This is the front rail of a floor frame that carries two 13 kg electrical units. Measure from the middle of the rail and from the frame's front face.

- It lies on two side rails of 38.1 x 4 mm angle. Their outer faces are 384 mm apart, and their upright legs have 5 mm root radii on the inside.
- M10 bolts join it to the side rails at 167 mm each way, 22 mm back.
- Each unit has one foot on this rail, held by an M8 bolt at 85 mm each way, 22 mm back. The feet need a flat seat from 9 mm back.
- An M10 fixing or earth bolt goes through the front face, 171 mm to the left and 20 mm above the rail's underside.
- Allow 200 N down at each foot bolt for rough handling.
- Indoor use; 300 a year.

The rail needs a flat seat for the feet and an upright face for the fixing bolt, so equal steel angle, 38.1 x 4 mm, gives both without a weld. It is sawn from stock and drilled.

The length is 384 - 2 x (4 + 5) = 366 mm, which drops it between the side rails without riding on their roots. The upright leg also does the bending work: 200 N at 82 mm from the corner bolt is 16.4 Nm, about 12 MPa at the section through a foot hole.

Holes are 11 mm for M10 and 9 mm for M8. All four in the flat leg share one line, 22 mm from the heel, so they need one fence setting. The fixing hole is 12 mm from the sawn end, leaving 6.5 mm of steel beside it.

CAD program (CadQuery, mm):

```python
"""Front angle."""

import cadquery as cq

ANGLE, ANGLE_T = 38.1, 4
ROOT_R = 5  # cross angles and feet keep clear of the rolled root, which is drawn sharp
FRAME_W = 384
FRAME_L = 334
CROSS_L = FRAME_W - 2 * (ANGLE_T + ROOT_R)
CORNER_X, BOLT_Y = 167, 145
FIXING_X, FIXING_Z = 171, 20
M8_HOLE = 9
M10_HOLE = 11
UNIT_PITCH = 170


def make_angle(length, holes):
    """Heel on the x axis; holes in the flat leg are (x, y, d)."""
    angle = (
        cq.Workplane("YZ")
        .polyline([(0, 0), (ANGLE, 0), (ANGLE, ANGLE_T), (ANGLE_T, ANGLE_T), (ANGLE_T, ANGLE), (0, ANGLE)])
        .close()
        .extrude(length / 2, both=True)
    )
    for x, y, d in holes:
        angle = angle.cut(cq.Workplane("XY").center(x, y).circle(d / 2).extrude(ANGLE_T))
    return angle


CROSS_HOLES = [(s * x, FRAME_L / 2 - BOLT_Y, d) for x, d in ((CORNER_X, M10_HOLE), (UNIT_PITCH / 2, M8_HOLE)) for s in (-1, 1)]
fixing_x = -FIXING_X

fixing_hole = cq.Workplane("XZ").center(fixing_x, FIXING_Z).circle(M10_HOLE / 2).extrude(-ANGLE_T)

result = make_angle(CROSS_L, CROSS_HOLES).cut(fixing_hole)
```
